Packaged power devices are tested on top of an earthed metal box. Its top has an opening 390 × 216, and this part closes it, lying on foam tape round the edge. The origin is the opening's centre. Two copper terminals, 18 × 40, stand at x −75, y −63 and −8. Each has a 12 mm boss, 13 toward −y, which reaches 4.5 below its seat and must stand proud beneath to meet a cable lug; an M5 screw from below, 13 toward +y; and a 2.7 mm contact sleeve, pressed in at its centre. A circuit board stands on pillars with M3 screws at x −51 and 87, y −102 and −8. Its leads, 5.5 and 8 thick, drop at (23, −78) and (18, −61). Terminals carry 1,500 A pulses. Hands press with 50 N. Yearly need: 30.

Live copper sits directly on this piece, over an earthed box, so it has to insulate. I mill it from phenolic laminate of stock thickness.

The bosses limit that thickness: 4 mm lets them stand 0.5 proud, so each lug lies on copper and the current never depends on the laminate. As a strip as wide as its 216 mm span, the sheet sags about 1.3 mm under 50 N, which is acceptable for hand loading.

The outline is 414 × 240 and laps the opening by 12 mm all round for the tape. Boss holes are 12.5 and screw holes 5.5, so each terminal can shift 0.25 mm each way until its screw clamps it. The contact holes are 2.6 for 2.7 mm sleeves, a press fit. One window, 28 × 42 with corners of radius 8, passes both leads of the board, and lets the board be lifted with its leads on.

CAD program (OpenSCAD, mm):

```openscad
// Fixture pad. The opening's centre is at x = 0, y = 568, and z = 0 is the pad's underside.

$fn = 96;

CLEAR_M3 = 3.4;
CLEAR_M5 = 5.5;
PAD_W = 414;
PAD_SPAN = [448, 688];
PAD_T = 4;
PAD_R = 2;
TEST_BOARD_AT = [18, 513];
TEST_BOARD_HOLES = corners(138, 94);
PAD_WINDOW = [[-14, 14], [-32, 10]];
PAD_WINDOW_R = 8;
TERMINALS = [[-75, 505], [-75, 560]];
TERMINAL_SCREWS = [[0, -13], [0, 13]];
TERMINAL_BOSS_D = 12;
SENSE_CONTACT_D = 2.6;
eps = 0.01;

function about(size, middle = 0) = [middle - size / 2, middle + size / 2];

function corners(width, depth) = [for (u = about(width), v = about(depth)) [u, v]];

function moved(points, by) = [for (p = points) p + by];

// A rectangle with round corners.
module rounded(us, vs, radius) {
    translate([us[0] + radius, vs[0] + radius])
        offset(r = radius)
            square([us[1] - us[0] - 2 * radius, vs[1] - vs[0] - 2 * radius]);
}

// Holes through the pad.
module drill(points, d) {
    for (p = points)
        translate([p[0], p[1], -eps])
            cylinder(d = d, h = PAD_T + 2 * eps);
}

module fixture_pad() {
    difference() {
        linear_extrude(PAD_T)
            rounded(about(PAD_W), PAD_SPAN, PAD_R);

        drill(moved(TEST_BOARD_HOLES, TEST_BOARD_AT), CLEAR_M3);
        drill(moved(TERMINALS, TERMINAL_SCREWS[0]), TERMINAL_BOSS_D + 0.5);
        drill(moved(TERMINALS, TERMINAL_SCREWS[1]), CLEAR_M5);
        drill(TERMINALS, SENSE_CONTACT_D);

        translate([TEST_BOARD_AT[0], TEST_BOARD_AT[1], -eps])
            linear_extrude(PAD_T + 2 * eps)
                rounded(PAD_WINDOW[0], PAD_WINDOW[1], PAD_WINDOW_R);
    }
}

fixture_pad();
```
